In a dividing fixture, a spring-loaded pin drops into a hole of the index plate and holds the spindle against the cut. Distances are from the plate's front face, forwards.

- Guide: a 10 mm bore that ends 0.5 before the plate. It is closed in front by a plug at 44.5.
- Plate holes: 7.4 mm at the mouth, narrowing 9 degrees a side to 6 mm. Closed holes hold a flush 5.8 mm screw tip that the pin must ride over; in open ones the tip lies 5.5 deep.
- Drive: a pinion of module 1, 18 teeth, at 16.5, its axis 13 to one side. It draws the pin 4.9 mm.
- Spring: 8.5 mm outside, 6.7 inside, 17.5 long as fitted, 16 N.
- Load: 1,050 N sideways at the plate, from 40 N·m on the spindle with the holes at 38 mm radius. Oil reaches the bore.
- 1,000 a year.

Wear on the taper would spoil its fit in every hole, so the pin is 100Cr6, turned, hardened to about 60 HRC and ground.

The taper copies the hole's 9 degrees and enters 4 mm. That stays 1.5 short of a backed-out screw, and a 4.9 mm pull clears the plate by 0.9. The shoulder stops 0.7 before the plate, so only the taper seats. In the last 0.5 mm the end drops to a 4.3 mm flat, a lead-in that rides over closed holes.

The shank is 9.98 mm, for 0.02 clearance. With the load about 2.5 mm from the shoulder, bending at the 7.6 mm root is 1,050 × 2.5 / 43 = 61 MPa.

Five rack gaps are cut in the side toward the pinion. A 5 mm stem centres the spring and ends 5.8 mm from the plug, which limits the stroke. A groove 1 mm deep along the shank vents the closed spring room.

The model, in OpenSCAD:

```openscad
// Index pin, drawn along z with its taper up. Stations are heights in z.
// The plate's front face is at z = PLATE_FRONT, and forwards from it is down.

$fn = 96;

PLAY = 0.04;
BEARING_L = 55;
END_PLAY = 0.01;
PLATE_FRONT = BEARING_L + END_PLAY / 2;
HOLE_MOUTH_D = 7.4;  // pin and holes have the same taper
PIN_ANGLE = 9;
PIN_D = 10;
PIN_BACK = 28;
PIN_SHOULDER = 54.3;
PIN_ENTERS = 4;
PIN_STEM_D = 5;
PIN_STROKE = 5.8;
PIN_FLAT_D = 4.3;
PIN_LEAD = 0.5;  // the lead-in rides over masked holes
VENT_D = 3;  // a groove along the pin vents its spring's room
VENT_DEEP = 1;
PLUG_SEAT = 10.5;
MODULE = 1;
BACKLASH = 0.1;
PINION_AT = 38.5;
PIN_GAPS = [-1:3];
STEM_FILLET = 0.8;

// The taper of the index pin and its holes.
function taper_d(station) = HOLE_MOUTH_D - 2 * (station - PLATE_FRONT) * tan(PIN_ANGLE);

// Tooth gaps across a round rod, on its +x or -x side.
module rack_gaps(d, side, gaps) {
    pitch_line = d / 2 - MODULE;
    slope = tan(20);
    half = (PI * MODULE + BACKLASH) / 4 + BACKLASH / 4;
    corners = [
        for (c = [[-1.25 * MODULE, -1], [1.2 * MODULE, -1], [1.2 * MODULE, 1], [-1.25 * MODULE, 1]])
            [side * (pitch_line + c[0]), c[1] * (half + c[0] * slope)]
    ];
    for (k = gaps)
        translate([0, 0, PINION_AT + k * PI * MODULE])
            rotate([90, 0, 0])
                linear_extrude(height = 2 * d, center = true)
                    polygon(corners);
}

// The half section of the turned pin.
module index_pin_profile() {
    d = PIN_D - PLAY / 2;
    tip = PLATE_FRONT + PIN_ENTERS;
    back = PLUG_SEAT + PIN_STROKE;
    polygon(concat(
        [
            [0, tip],
            [PIN_FLAT_D / 2, tip],
            [taper_d(tip - PIN_LEAD) / 2, tip - PIN_LEAD],
            [taper_d(PIN_SHOULDER) / 2, PIN_SHOULDER],
            [(d - 0.6) / 2, PIN_SHOULDER],
            [d / 2, PIN_SHOULDER - 0.3],
            [d / 2, PIN_BACK]
        ],
        [
            for (i = [0:24])
                let (a = 90 + i * 90 / 24)
                [PIN_STEM_D / 2 + STEM_FILLET * (1 + cos(a)), PIN_BACK - STEM_FILLET * (1 - sin(a))]
        ],
        [
            [PIN_STEM_D / 2, back],
            [0, back]
        ]
    ));
}

module pin() {
    difference() {
        rotate_extrude() index_pin_profile();
        rack_gaps(PIN_D, -1, PIN_GAPS);
        translate([0, (PIN_D + VENT_D) / 2 - VENT_DEEP, 0])
            cylinder(d = VENT_D, h = PLATE_FRONT);
    }
}

pin();
```
